In a robot's two shoulder joints this piece takes the torque, 430 N m at its peak, and up to 270 N m of tilt from the reduction gear to the next link; 200 are needed a year. With the gear's output face as datum and distances outward, the gear offers a ring 97 mm across with twelve M6 threads on a 72 circle, its fixed case is 115 across and ends at -3, and the link has a 134 bore, 15 deep, with its mouth at 2 and twelve countersunk M5 x 16 screws pointing inward at 9.5, whose heads sit on a 143 diameter. The piece turns in a fixed housing bore of 139.4, which ends at 1.5 and must be sealed against coolant by a 1.5 mm O-ring, and it holds a wire tube with a 21.03 mm spigot at its centre.

Torque comes in through one ring of screws and leaves through another, so both joints set the sizes. The twelve M6 each pass 430 / 0.036 / 12 = 1.0 kN by friction under an 8 mm web, and the tilt pulls the worst of them with 4 x 270 / 0.072 / 12 = 1.25 kN. The twelve M5 each carry 430 / 0.067 / 12 = 0.54 kN of the torque, and the tilt loads the worst of them with 4 x 270 / 0.134 / 12 = 0.67 kN at right angles to that, so 0.86 kN in all, in threads cut into this piece. That is why it is 7075-T6, turned and drilled.

A recess 2 mm deep centres it on the gear's ring. Outside that, it clears the fixed case by 1 mm.

The spigot is 133.88 across, a close fit in the link. The M5 holes are blind and end 1.8 mm short of the dish inside, so coolant cannot creep along the threads.

The rim, 138.9 across, runs 0.25 from the housing. Its groove has a root of 136.85, which squeezes the O-ring by 15%. The centre hole is 21.0, so the wire tube is a press fit.

CAD program (build123d, mm):

```python
"""Shoulder output flange."""

from collections import namedtuple
from itertools import groupby
from math import cos, radians, sin
from types import SimpleNamespace as Sizes
from build123d import *

PITCH = {2.5: 0.45, 3: 0.5, 4: 0.7, 5: 0.8, 6: 1, 8: 1.25, 10: 1.5, 16: 2, 18: 1, 19: 1, 22: 1}
CLEAR = {2.5: 2.9, 3: 3.4, 4: 4.5, 5: 5.5, 6: 6.6, 10: 11}
SLIP = 0.04
PILOT = 0.12
SEAM = 0.5
CORD = 1.5
HEAVY = Sizes(name="Large", shaft=30, flat=13.5, bore=24, tube=22, tube_end=21, way=18, race=42, race_w=7, brake=66, brake_pcd=56, m=3, post_pcd=78, post=25, board=98, ring=56, inner_ring=38, lead=7, grip=4, bus_r=34.3, motor_r=40)


def joint_sizes(**given):
    """One size of joint. Housing levels count from the side port's axis, cartridge levels from the gear's output face."""
    j = Sizes(**given)
    j.face = j.front - 1.5
    j.ledge = j.face - j.gear_seat - j.can_flange
    j.mouth = j.gear_d + 0.4
    j.stack_top = -j.gear_l - 1.5 - j.winding
    j.stack_end = j.stack_top - j.stack
    j.can_floor = j.stack_end - j.winding - 2
    j.can_end = j.can_floor - j.hub.race_w - 1.5
    j.board_z = j.can_end - j.hub.post
    j.wave_end = -j.gear_l + j.hub.race_w + 3
    j.post_top = j.face + j.board_z - 1.6 - j.cap_post
    return j


BIG_PORT = Sizes(d=146, seat=143, bore=134, depth=15, m=5, n=12, screw=16)
SHOULDER = joint_sizes(
    name="Shoulder", d=148, front=106, rear=79, cap=102, slant=20, port=90.5, port_d=146, port_way=130, takes=BIG_PORT, gives=BIG_PORT,
    wall=5, hub=HEAVY, size=32, gear_d=139, gear_t=10, gear_seat=26, gear_l=62, gear_pcd=130, gear_m=5, gear_n=12, gear_screw=25, ledge_h=14,
    out_d=97, out_pcd=72, out_m=6, out_n=12, out_screw=16, web=8, roller=20, wave=14,
    stator=115, stack=29, winding=5.5, gap_d=87, magnet=72, rim=2.8, can=121, can_flange=5, lead_r=50, cap_post=50, roof=6)
UP = (Align.CENTER, Align.CENTER, Align.MIN)
Z = Vector(0, 0, 1)
Bore = namedtuple("Bore", "at along d depth kind", defaults=["plain"])  # kind: plain, tapped, blind (tapped), reamed or sunk


def frame(origin=(0, 0, 0), z=Z, x=None):
    return Location(Plane(origin, x_dir=x, z_dir=z))


def ring(pcd, count, start=None):
    """Points on a bolt circle, half a pitch off the x axis unless a start is given."""
    first = 180 / count if start is None else start
    return [(pcd / 2 * cos(radians(first + 360 * k / count)), pcd / 2 * sin(radians(first + 360 * k / count))) for k in range(count)]


def outline(points, plane=Plane.XY):
    with BuildSketch(plane) as sketch:
        with BuildLine():
            Polyline(*points, close=True)
        make_face()
    return sketch.sketch


def chamfered(profile):
    """Corners (diameter, z) or (diameter, z, chamfer) as points (radius, z)."""
    corners, points = [Vector(c[0] / 2, c[1]) for c in profile], []
    for k, corner in enumerate(corners):
        if len(profile[k]) == 2:
            points.append(corner)
        else:
            points += [corner + (corners[n % len(corners)] - corner).normalized() * profile[k][2] for n in (k - 1, k + 1)]
    return [(p.X, p.Y) for p in points]


def half_section(profile):
    return outline(chamfered(profile), Plane.XZ)


def drill(holes):
    """Cuts holes in the part that is being built."""
    for (d, depth, kind), alike in groupby(holes, lambda h: h[2:]):
        with Locations(*[frame(h.at, h.along) for h in alike]):
            Cylinder(d / 2, depth, align=UP, mode=Mode.SUBTRACT)
            if kind == "blind":
                Cylinder((d - PITCH[d]) / 2, depth + 2 * PITCH[d], align=UP, mode=Mode.SUBTRACT)
            if kind == "sunk":
                Cone(sink(d) / 2, d / 2, (sink(d) - d) / 2, align=UP, mode=Mode.SUBTRACT)


def sink(hole):
    """Countersink that takes an ISO 10642 head 0.3 below the surface; on other holes it is 1 deep."""
    return next((2.24 * m + 0.6 for m, d in CLEAR.items() if d == hole), hole + 2)


def down(points, z, d, depth, kind="plain"):
    return [Bore((x, y, z), -Z, d, depth, kind) for x, y in points]


def radial(port, face, d):
    """Places on a diameter d for the screws of a coupling, z outward; face: the port's mouth, z into the port."""
    return [face * frame((x, y, port.depth / 2), (x, y, 0), Z) for x, y in ring(d, port.n)]


def way(place, direction=Z):
    return (place * Pos(direction)).position - place.position


def dish(j):
    return j.gives.d - 2 * j.gives.screw - 13


def seal_groove(j):
    """Root diameter, lower and upper flank."""
    return j.mouth - 1.7 * CORD, -2.5, -0.5


def output_profile(j, groove=True):
    shoulder, rim, spigot = 1.5 + SEAM, j.mouth - 0.5, j.gives.bore - PILOT
    end, (root, low, high) = shoulder + j.gives.depth - 0.5, seal_groove(j)
    return [(j.hub.tube_end, 0, 0.2), (j.out_d + SLIP, 0), (j.out_d + SLIP, -2, 0.3), (j.stator + 2, -2), (j.stator + 2, -4), (rim, -4, 0.3),
            *([(rim, low), (root, low), (root, high), (rim, high)] if groove else []),
            (rim, shoulder), (spigot, shoulder), (spigot, end, 0.5), (dish(j), end, 0.5), (dish(j), j.web), (j.hub.tube_end, j.web)]


def output_holes(j):
    port = j.gives
    threads = [Bore(p.position, -way(p), port.m, port.screw - (port.seat - port.bore) / 2 + 1.6, "blind") for p in radial(port, Pos(0, 0, 1.5 + SEAM), port.bore)]
    return threads + down(ring(j.out_pcd, j.out_n, 0), j.web, CLEAR[j.out_m], j.web)


profile = output_profile(SHOULDER)
holes = output_holes(SHOULDER)

with BuildPart() as piece:
    revolve(half_section(profile), Axis.Z)
    drill(holes)

result = piece.part
```
